The rotor shaft of a hollow robot joint runs at about 3,030 rpm with 3.5 N m peak, round a cable tube 19 mm across. From its front end it carries, in mm: a wave generator, bore 26 with a flat, at 0 to 11; a lip seal on a 28 mm track at 24 to 29; a 30 × 42 × 7 bearing at 30 to 37; a motor rotor, bore 40, at 41.5 to 63.5; a second such bearing at 70 to 77; a brake disc, bore 29 with a flat, at 79.5 to 97.5; and an encoder ring, bore 28, to the end at 102. Inside that end a 17 × 23 × 4 bearing supports the tube. Grease surrounds the front; 900 shafts a year.

Torque barely loads this shaft: 3.5 N m makes about 2 MPa in the front seat. The bore and the seal decide. The lip rubs at π × 0.028 × 3,030 / 60 = 4.4 m/s, so I turn the shaft from heat-treated 42CrMo4, harden the track, and grind the track and both journals.

A 21 mm bore clears the cable tube by 1 mm all round. The front steps down from 30 to 28 to 26 mm, so the tight bearing ring never drags over the track, nor the seal's lip over the seat beyond it.

The rotor is bonded against a 43 mm collar. Shoulders of 34 mm stop the bearings on their inner rings only. Flats 0.5 mm deep drive the wave generator and the brake disc, and leave about 2 mm of wall at the front.

The rear end is counterbored to 23.03 mm for the small bearing, 4.6 mm deep, so its bonded ring can settle.

CAD program (build123d, mm):

```python
"""Large shaft. Its front end lies at z = -55, and +z points to the encoder ring's end, at z = 47."""

import math
from build123d import *

SLIP = 0.02  # off the radius of a spigot
PRESS = 0.01  # on the diameter of a pressed seat
RETAINED = 0.015  # on the radius of a seat that retaining compound fills
LEAD = 0.5  # lead-in chamfer
BREAK = 0.3  # broken edge
SHOULDER_HEIGHT = 960  # J2 above the floor
LEAN = 25  # J1 leans towards the client
UPPER_ARM = 418
FOREARM = 387
ELBOW_OFFSET = 116  # from the upper arm's centre line to the forearm's
POSE = (0, -66.3, -41.2, 102, 92.5)
COLLAR_SCREWS = (30, 60, 90, 120, 150, -150, -120, -90, -60, -30)  # M3, five a side under the band
COLLAR_SINK = 0.25  # their heads lie below the collar's surface
PILLARS = (45, 135, 225, 315)
BRAKE_SCREWS = (60, 180, 300)
BEARING_FLOAT = 0.3  # half the room behind the tube's bearing, whose bonded outer ring takes up the stack
BOARD = 1.6
PLUG = 7.7
FLAT = 0.5  # depth of the flats that drive the wave generator and the brake disc
DIAPHRAGM, DIAPHRAGM_ROOM = 0.4, 1.1  # of the flexspline, and the room behind it
RING_SCREW, RING_SCREW_TURN, RING_HUB = (2, 3), 160, 3.5  # set screw of an encoder ring, and the hub that holds it
FACE_GROOVE = {1: (1.5, 0.75), 1.5: (2, 1.15)}  # an O-ring's cord: width and depth of its groove in a face


class Large:
    """J1 to J3."""
    name = "Large"
    step = 132  # to the centre of the joint at its port
    barrel_r, sleeve_r = 57.5, 58.1  # below and above the crease
    crease_z, crease_angle = -23, 29
    nose_z, nose_bead = -58, 3.5
    port_root_r, port_r, blend = 55.3, 57, 5
    collar_r, band_r, band_z, band_lines = 54.5, 57.3, -67, (1.7,)
    seam_z, skirt, bead_r, bead_h = 44, 2.8, 60.8, 8
    cap_r, cap_top_r, cap_z, cap_edge, cap_wall = 58.5, 56.8, 84, 5, 2.4
    pillar_r, pillar_d, recess_r, recess = 48.5, 4, 5, 3
    align_z = -70.5  # alignment screw
    socket_r, socket_z, collar_screw = 50, -73.5, 10  # takes the output flange
    room_r, port_wall, port_bore_r = 54, 4.2, 46
    seat_z, seat_top, pilot_r = -15, -2, 42  # ring that carries the drive
    slot_w, slot_r, dowel_turn = 12, 46.5, 105  # its slot, which lets the motor's leads pass, and its dowel
    web_z, pocket_r, lip = -61, 41.5, 2  # output flange
    out_z, out_r, out_count, out_screw = -56, 37, 12, 12  # output face of the reducer and its screws
    gear_r, spline_r, teeth_r = 55, 42.5, 31.5  # size 25 hat reducer: 110 across, screws on 102
    race_z, hat_z, gear_z, hat_r = -41.5, -27, -23, 40
    bolt_d, bolt_r, bolt_count, bolt_start, bolt_length = 4, 51, 12, 0, 35
    cam_z, cam_top = -55, -44  # wave generator
    case_z, case_r, case_top, rear_z = -21, 38, 24, 15  # motor case
    front_top = -18  # the front flange's spigot ends here, in the case
    stator_r, stack_z, stack, overhang, rim = 35, -11.5, 18, 5, 2  # frameless motor 70 x 18
    gap_r, air, rotor_r, slots, poles = 25.5, 0.6, 20, 18, 20
    lead_z, lead_hole = 10.5, 7  # where the motor's leads leave the case
    bearing, bearing_name = (30, 42, 7), "6806"
    tube_bearing, tube_bearing_name = (17, 23, 4), "6703"
    seal_r, seal_h, hub_r = 20, 5, 24  # lip seal 28 x 40 x 5
    out_seal, hat_seal = (64, 1.5), (85, 1.5)  # O-rings on the reducer's two faces, inside their screws
    shaft_bore_r, shaft_top = 10.5, 47
    brake_r, brake_top, brake_bolt_r, brake_bolt, brake_screw = 33, 42, 30, 3, 25
    ring_r, ring_h = 24, 3.5  # encoder rings
    tube_r, tube_bore_r, tube_top = 9.5, 7, 58  # wire tube
    pillars, stud, post_d, cap_screw = (50, 10, 15), 8, 7, 12
    board_r, board_hole_r, reader_hole_r, notch_r, notch_w = 53.4, 9, 11, 39, 22
    phase_d, hall_d, pegs = 1.8, 2, (-5.35, 5.35)  # a phase wire, the Hall lead, and the pegs of a trunk socket
    bend, down_r, plug_h, phase_y, phase_pitch, link_y = 8, 50, 4, -6.5, 3.5, 33  # the leads' ways and sockets
    rated, peak = 87, 150  # N m at the joint


class Wrist:
    """J4 to J6."""
    name = "Wrist"
    step = 102
    barrel_r, sleeve_r = 37.5, 38.1
    crease_z, crease_angle = -23, 27
    nose_z, nose_bead = -44, 0
    port_root_r, port_r, blend = 35.9, 37.3, 4
    collar_r, band_r, band_z, band_lines = 35.3, 37.6, -54, (1.3, 2.3)
    seam_z, skirt, bead_r, bead_h = 28.4, 1.8, 40, 5.5
    cap_r, cap_top_r, cap_z, cap_edge, cap_wall = 38.3, 37.4, 55, 4, 1.9
    pillar_r, pillar_d, recess_r, recess = 30.3, 2.5, 3.2, 2.5
    align_z = None
    socket_r, socket_z, collar_screw = 32, -60, 8
    room_r, port_wall, port_bore_r = 34.2, 3.8, 29
    seat_z, seat_top, pilot_r = -15, -7, 27.5
    slot_w, slot_r, dowel_turn = 10, 33, 90
    web_z, pocket_r, lip = -47, 25.5, 1.5
    out_z, out_r, out_count, out_screw = -43, 22, 8, 10
    gear_r, spline_r, teeth_r = 35, 25, 18  # size 14 hat reducer: 70 across, screws on 64
    race_z, hat_z, gear_z, hat_r = -34, -25, -21.5, 25
    bolt_d, bolt_r, bolt_count, bolt_start, bolt_length = 3, 32, 8, 22.5, 25
    cam_z, cam_top = -42, -35
    case_z, case_r, case_top, rear_z = -19.5, 26.8, 9, 3.5
    front_top = -17
    stator_r, stack_z, stack, overhang, rim = 25, -12, 8, 4, 1.6  # frameless motor 50 x 8
    gap_r, air, rotor_r, slots, poles = 17.5, 0.5, 13, 12, 14
    lead_z, lead_hole = -0.5, 5
    bearing, bearing_name = (20, 27, 4), "6704"
    tube_bearing, tube_bearing_name = (10, 15, 4), "6700"
    seal_r, seal_h, hub_r = 13, 4, 15.5  # lip seal 18 x 26 x 4
    out_seal, hat_seal = (37, 1), (55, 1)
    shaft_bore_r, shaft_top = 6.5, 27
    brake_r, brake_top, brake_bolt_r, brake_bolt, brake_screw = 24, 23, 21, 2.5, 20
    ring_r, ring_h = 16, 2.5
    tube_r, tube_bore_r, tube_top = 6, 4, 37
    pillars, stud, post_d, cap_screw = (35, 10, 8), 6, 5, 8
    board_r, board_hole_r, reader_hole_r, notch_r, notch_w = 33.8, 4.7, 7, 28, 17
    phase_d, hall_d, pegs = 1.4, 1.6, (0,)
    bend, down_r, plug_h, phase_y, phase_pitch, link_y = 5.4, 32.6, 3.7, -4, 3, 29
    rated, peak = 10, 28


for j in (Large, Wrist):  # sizes that follow from those above
    j.collar_z = j.nose_z - 1  # the collar's end
    j.screw_z = (j.collar_z + j.band_z) / 2  # the collar's screws
    j.bore_r = j.gear_r + 0.1  # the housing round the reducer
    j.journal_r, j.bearing_r, j.bearing_h = j.bearing[0] / 2, j.bearing[1] / 2, j.bearing[2]
    j.lip_r = j.bearing_r - (j.bearing_r - j.journal_r) / 3  # shoulders touch one ring only
    j.shoulder_r = j.journal_r + (j.bearing_r - j.journal_r) / 3
    j.spigot_z = j.hat_z + DIAPHRAGM + DIAPHRAGM_ROOM  # the front flange's spigot ends here, in the flexspline
    j.front_bearing_z = j.front_top - j.bearing_h
    j.seal_z = j.front_bearing_z - 1 - j.seal_h
    j.hub_z = j.seal_z - 1.5
    j.stack_top = j.stack_z + j.stack
    j.brake_seat_r, j.end_r = j.journal_r - 0.5, j.journal_r - 1
    j.track_r, j.cam_seat_r = j.journal_r - 1, j.journal_r - 2  # the front bearing passes clear over the seal's track, and the seal's lip over the wave generator's seat
    j.journal_z = j.front_bearing_z - LEAD
    j.tube_seat_r = j.tube_bearing[0] / 2
    j.tube_bearing_z = j.shaft_top - j.tube_bearing[2]
    j.reader_z = j.seat_top + j.pillars[0]
    j.board_z = j.reader_z + BOARD + j.pillars[1]
    j.output_ring_z = j.reader_z + BOARD + 1
    j.mouth_x, j.mouth_y = j.down_r - j.bend - PLUG, j.bend + PLUG  # of the sockets that face the notches, and of the one that faces the wire tube
    j.boss_z = j.board_z + BOARD + j.pillars[2]
FLANGE_TURN = 30


def port(distance):
    """From a joint to the output of the joint at its port; +x there points to the first one's cap."""
    return Pos(distance, 0, 0) * Rot(0, 90, 0) * Rot(0, 0, 180)


def around(r, angles, z=0, down=False):
    """Places on a bolt circle, facing +z or -z."""
    return [Rot(0, 0, a) * Pos(r, 0, z) * Rot(180 * down, 0, 0) for a in angles]


def radial(r, angles, z):
    """Places on a cylinder, facing outward."""
    return [Rot(0, 0, a) * Pos(r, 0, z) * Rot(0, 90, 0) for a in angles]


def spaced(count, start=0):
    return [start + 360 * k / count for k in range(count)]


J1 = Pos(0, 0, SHOULDER_HEIGHT) * Rot(LEAN, 0, 0)
OUT1 = J1 * Rot(0, 0, 90 + POSE[0])
OUT2 = J1 * port(Large.step)
J2 = OUT2 * Rot(0, 0, POSE[1])
J3 = J2 * Pos(UPPER_ARM, 0, 0) * Rot(0, 0, 180)
OUT3 = J3 * Rot(0, 0, POSE[2])
ELBOW = OUT3 * Pos(0, 0, -ELBOW_OFFSET)
J4 = ELBOW * Pos(FOREARM, 0, 0) * Rot(0, 180, 0)
OUT4 = J4 * Rot(0, 0, POSE[3])
J5 = OUT4 * port(Wrist.step).inverse()
OUT5 = J5 * Rot(0, 0, POSE[4])
J6 = OUT5 * port(Wrist.step).inverse()
ADAPTER = J4 * port(Wrist.step)
FLANGE = J6 * Rot(0, 0, FLANGE_TURN)
Large.at, Large.out, Large.collars = (J1, J2, J3), (OUT1, OUT2, OUT3), (OUT1, OUT2, OUT3)
Wrist.at, Wrist.out, Wrist.collars = (J4, J5, J6), (OUT4, OUT5, FLANGE), (OUT4, OUT5, FLANGE, ADAPTER)


def outline(*points, plane=Plane.XY):
    """A polygon. A third number breaks that corner: a chamfer, or, if it is negative, a radius."""
    with BuildSketch() as sketch:
        Polygon(*[p[:2] for p in points], align=None)
        for x, y, size in (p for p in points if len(p) == 3):
            corner = sketch.vertices().sort_by_distance((x, y, 0))[0]
            chamfer(corner, size) if size > 0 else fillet(corner, -size)
    return plane * sketch.sketch


def profile(*points):
    """Half the section of a round piece, through (radius, z)."""
    return outline(*points, plane=Plane.XZ)


def shaft_section(j, stock=0):
    """stock is left on the two journals and the seal's track for grinding."""
    end, track, journal = j.cam_seat_r - RETAINED, j.track_r + stock, j.journal_r + PRESS / 2 + stock
    brake, rear, rotor = j.brake_seat_r - SLIP, j.end_r - SLIP, j.rotor_r - RETAINED
    low, high, counterbore = j.stack_z - 2, j.stack_top + 2, j.tube_bearing[1] / 2 + RETAINED
    return profile((j.shaft_bore_r, j.cam_z, BREAK), (end, j.cam_z, LEAD), (end, j.cam_top), (track, j.cam_top, LEAD), (track, j.journal_z),
                   (journal, j.journal_z, LEAD), (journal, j.front_top), (j.shoulder_r, j.front_top),
                   (j.shoulder_r, low - 1.5), (j.rotor_r + 1.5, low - 1.5, BREAK), (j.rotor_r + 1.5, low, BREAK), (rotor, low), (rotor, high, LEAD), (j.shoulder_r, high), (j.shoulder_r, j.rear_z),
                   (journal, j.rear_z), (journal, j.case_top + 0.5), (brake, j.case_top + 0.5), (brake, j.brake_top + 0.5), (rear, j.brake_top + 0.5), (rear, j.shaft_top, BREAK),
                   (counterbore, j.shaft_top, BREAK), (counterbore, j.tube_bearing_z - 2 * BEARING_FLOAT), (j.shaft_bore_r, j.tube_bearing_z - 2 * BEARING_FLOAT))


def drive_flat(r, low, high, mode=Mode.ADD):
    """The flat on a seat of the shaft, or in the hub that sits there."""
    with Locations((r - FLAT, 0, low)):
        Box(2 * FLAT, 2 * math.sqrt(2 * r * FLAT) + 1, high - low, align=(Align.MIN, Align.CENTER, Align.MIN), mode=mode)


def ring_screws(j):
    """The set screws of the motor's and the output's encoder ring: each lies on its ring's outside, and reaches so deep to its seat."""
    motor_z, output_z = (j.brake_top + 0.5 + j.shaft_top) / 2, j.output_ring_z + j.ring_h + RING_HUB / 2
    return ((radial(j.ring_r, [RING_SCREW_TURN], motor_z)[0], j.ring_r - j.end_r + SLIP),
            (radial(j.tube_seat_r + RING_HUB, [RING_SCREW_TURN], output_z)[0], RING_HUB - PRESS / 2))


for j in (Large, Wrist):  # where the repeated pieces of a joint sit in it
    j.bolts = around(j.bolt_r, spaced(j.bolt_count, j.bolt_start), j.race_z, down=True)
    j.out_bolts = around(j.out_r, spaced(j.out_count), j.web_z, down=True)
    j.brake_bolts = around(j.brake_bolt_r, BRAKE_SCREWS, j.brake_top)
    j.collar_bolts = radial(j.collar_r - COLLAR_SINK, COLLAR_SCREWS, j.screw_z)
    j.cap_bolts = around(j.pillar_r, PILLARS, j.cap_z - j.recess)
    j.posts = [around(j.pillar_r, PILLARS, z) for z in (j.seat_top, j.reader_z + BOARD, j.board_z + BOARD)]
    j.lead_way = radial(j.case_r, [180], j.lead_z)
    j.bearings = [Pos(0, 0, j.front_bearing_z), Pos(0, 0, j.rear_z)]
    j.out_seal_at, j.hat_seal_at = [Pos(0, 0, j.out_z - FACE_GROOVE[j.out_seal[1]][1] / 2)], [Pos(0, 0, j.gear_z + FACE_GROOVE[j.hat_seal[1]][1] / 2)]
    j.dowel = around(j.bolt_r, [j.dowel_turn], j.case_z)
    j.ring_locks = [at * Pos(0, 0, RING_SCREW[1] - deep) for at, deep in ring_screws(j)]
L = Large
j = L

with BuildPart() as shaft:
    revolve(shaft_section(j), Axis.Z)
    drive_flat(j.cam_seat_r, j.cam_z, j.cam_top, Mode.SUBTRACT)
    drive_flat(j.brake_seat_r, j.case_top + 0.5, j.brake_top + 0.5, Mode.SUBTRACT)

result = shaft.part
```
